We need 480 fixed pins a year for idler gears in a crawler's drive. Each idler turns on a stock sintered bronze bush, 4 mm bore and 5 mm long, and the pin does not turn.

Measure from the back of the inner plate. That plate is 3 mm thick with a 4 mm H7 hole; nothing may stand out behind it, where a motor may sit. Then comes a 5.5 mm gap with the idler. The outer plate follows, with a blind 4 mm hole, 1.9 mm deep. Four pins in a row must enter the outer plate together.

The inner plate alone must keep the pin in. The gears push it sideways with up to 120 N, in grease, at up to 115 rpm.

One turned pin with two diameters does the job. The root is 4.04 mm over the 3 mm of the inner plate, up to 0.04 mm tight in its hole, so no head, clip or glue is needed and the end lies flush.

From there on the pin is 3.96 mm. That gives the stock bush its running clearance and lets the far end slip into the outer plate's 4 mm hole with 0.04 mm of play, so that four pins can enter at once. The pin is 10 mm long: it enters that hole by 1.5 mm and stops 0.4 mm short of the bottom.

The outer plate can't be counted on to share the load: the pin's far end bends by only about 0.001 mm, and has 0.02 mm of play on either side. Held by the inner plate alone, with the load at the middle of the gap, the pin still bears it easily: 120 × 5.5 / 2 = 330 N mm on 6.1 mm³ is 54 MPa. Strength doesn't decide the steel, so I take 303 stainless, which turns cleanly. Both ends have a 0.3 mm chamfer to start them in their holes.

The model, in OpenSCAD:

```openscad
// Idler pin. Pressed into the gear plate; the running clearance of a stock bush comes off its journal.

$fn = 96;

LEAD_IN = 0.3;
PLAY = 0.04;
INNER_HALF = 33.5;
DOWEL_IN_SIDE = 1.5;
PILLAR_L = 5.5;
GEAR_PLATE_X = INNER_HALF - PILLAR_L;
GEAR_WEB_T = 3;
PIN_D = 4;
MOTOR_X = GEAR_PLATE_X - GEAR_WEB_T;
PIN_L = INNER_HALF + DOWEL_IN_SIDE - MOTOR_X;
PIN_PRESS = 0.04;  // on the idler pin's root, about ISO 286 u8 in the gear plate's H7 hole: this fit alone keeps the pin in

root = (PIN_D + PIN_PRESS) / 2;
journal = (PIN_D - PLAY) / 2;

// A half section, as [radius, z], revolved about Z.
rotate_extrude()
    polygon([
        [0, 0],
        [root - LEAD_IN, 0],
        [root, LEAD_IN],
        [root, GEAR_WEB_T],
        [journal, GEAR_WEB_T],
        [journal, PIN_L - LEAD_IN],
        [journal - LEAD_IN, PIN_L],
        [0, PIN_L]
    ]);
```
